- Floor of a 3 kg mains power supply; everything inside stands on it. 1,000 a year.
- Datum: x from the centreline, y from the front end, z from the underside, which lies on a flat shelf.
- Shelf: four M4 screws from below at x ±42.5, y 12 and 267.
- Side plates, inner faces at x ±68.79: M3 screws at z 7.4; y 20, 150, 280 on the −x side and y 60, 240 on the +x side.
- End walls, inner faces at y 1.21 and 298.79: one M3 screw each at x 0, z 5.4.
- Fans on the −x side: 76 mm openings centred at y 72 and 228, z 42.5, to stay clear.
- Circuit board, underside at z 8: M3 at (−59, 12), (−59, 128), (32, 12), (21, 128), (51, 76).
- Five cards, M3 from below: x −38 and 28; y 151.4 and every 32 after it.
- Two brackets, M3 from below: x 52, y 139 and 211.
- M4 earth point at (53, 14).
- Shocks of 10 g: 74 N per shelf screw.

The floor must carry threads and still lie flat on the shelf, so I start with its thickness. A countersunk M3 head is 1.6 mm high; 1.9 mm sheet takes it flush. I use aluminium 5052-H32, which folds well at an inside radius of one thickness, turret punched and press-braked.

Lips 11 mm high meet the side plates and end walls. On the fan side the openings reach down to z 4.5, so a full lip would block them. There are three short lips instead, 12, 76 and 12 mm long, between and beside the fans. The other side has one lip of 272 mm.

The side lips have 4.4 mm holes for clinch nuts, centred 3.6 mm from both bend and edge, which leaves 1.4 mm between hole and bend. The end-wall screws sit lower, with the hole edge 0.1 mm from the bend. All seven holes are drilled after folding, or the bend would distort them; the two in the end lips are then tapped. The corners are left open, so no lip meets another.

The model, in OpenSCAD:

```openscad
// Chassis.

$fn = 96;

W = 140;
D = 300;
T = 1.21;  // side plates and end walls
FLOOR = 1.9;  // chassis sheet
INNER = W / 2 - T;  // inner face of a side plate
LIP = 11;  // chassis flanges; the wall screws' holes are tapped
LIP_HOLE = 5.4;
LIP_NUT = 7.4;  // clinch nuts are centred 3.6 from bend and edge
LIP_Y = [[-1, [20, D / 2, D - 20]], [1, [60, D - 60]]];  // screws on each side
SIDE_LIPS = [  // side, y, width
    [1, D / 2, D - 28],
    [-1, 20, 12],
    [-1, D / 2, 76],
    [-1, D - 20, 12]
];
MOUNTS = [for (x = [-42.5, 42.5], y = [12, 267]) [x, y]];  // M4 from the machine, 8 deep at most
EARTH = [53, 14];
M3 = 3;
CLEAR = 3.4;
CSK = 6.2;
// holes of the self-clinching parts
CLINCH_M3 = 4.4;
CLINCH_M4 = 5.4;
STANDOFF_D = 4.2;
STUD_D = 4;
PCB = 1.6;
POLE = 10;
POLES = 6;
BLOCK_Y = 175;
EAR_OUT = 6;
EAR_Y = [for (s = [-1, 1]) BLOCK_Y + s * (POLES * POLE / 2 + EAR_OUT)];
FOOT_X = 52;
CARD_Y = [for (k = [0:4]) 163 + 32 * k];
FLOOR_SCREWS = [-38, 28];
FLOOR_SCREW_H = 10;
STANDOFFS = [[-59, 12], [-59, 128], [32, 12], [21, 128], [51, 76]];

FLOOR_HOLES = concat(
    [for (y = CARD_Y, x = FLOOR_SCREWS) [x, y - PCB - FLOOR_SCREW_H]],
    [for (y = EAR_Y) [FOOT_X, y]]
);

half = INNER - 2 * FLOOR;
eps = 0.01;

// A square bend with its leg: the sheet runs along +x to the outer corner at the origin, then up.
module flange(width, length, t) {
    rotate([90, 0, 0])
        linear_extrude(width, center = true) {
            translate([-2 * t, 2 * t])
                intersection() {
                    difference() {
                        circle(2 * t);
                        circle(t);
                    }
                    translate([0, -2 * t])
                        square(2 * t);
                }
            translate([-t, 2 * t])
                square([t, length - 2 * t]);
            // overlap with the floor
            translate([-2 * t - eps, 0])
                square([eps, t]);
        }
}

module holes(places, d) {
    for (p = places)
        translate(p)
            circle(d = d);
}

module floor_sheet() {
    linear_extrude(FLOOR)
        difference() {
            union() {
                translate([0, D / 2])
                    square([2 * (half - 1), D - 2 * T - 4 * FLOOR], center = true);
                for (lip = SIDE_LIPS)
                    translate([lip[0] * half / 2, lip[1]])
                        square([half, lip[2]], center = true);
            }
            holes(MOUNTS, CLINCH_M4);
            holes(STANDOFFS, STANDOFF_D);
            holes([EARTH], STUD_D);
        }
}

// Countersunk from below, 90 degrees.
module countersunk_hole() {
    translate([0, 0, -eps]) {
        cylinder(h = FLOOR + 2 * eps, d = CLEAR);
        cylinder(h = (CSK - CLEAR) / 2 + eps, r1 = CSK / 2 + eps, r2 = CLEAR / 2);
    }
}

module chassis() {
    difference() {
        union() {
            floor_sheet();
            for (lip = SIDE_LIPS)
                translate([lip[0] * INNER, lip[1], 0])
                    rotate(lip[0] > 0 ? 0 : 180)
                        flange(lip[2], LIP, FLOOR);
            for (end = [[T, -90], [D - T, 90]])
                translate([0, end[0], 0])
                    rotate(end[1])
                        flange(2 * (half - 1), LIP, FLOOR);
        }
        for (y = [T, D - T])
            translate([0, y, LIP_HOLE])
                rotate([90, 0, 0])
                    cylinder(h = 4 * FLOOR, d = M3, center = true);
        for (row = LIP_Y, y = row[1])
            translate([row[0] * INNER, y, LIP_NUT])
                rotate([0, 90, 0])
                    cylinder(h = 4 * FLOOR, d = CLINCH_M3, center = true);
        for (p = FLOOR_HOLES)
            translate(p)
                countersunk_hole();
    }
}

chassis();
```
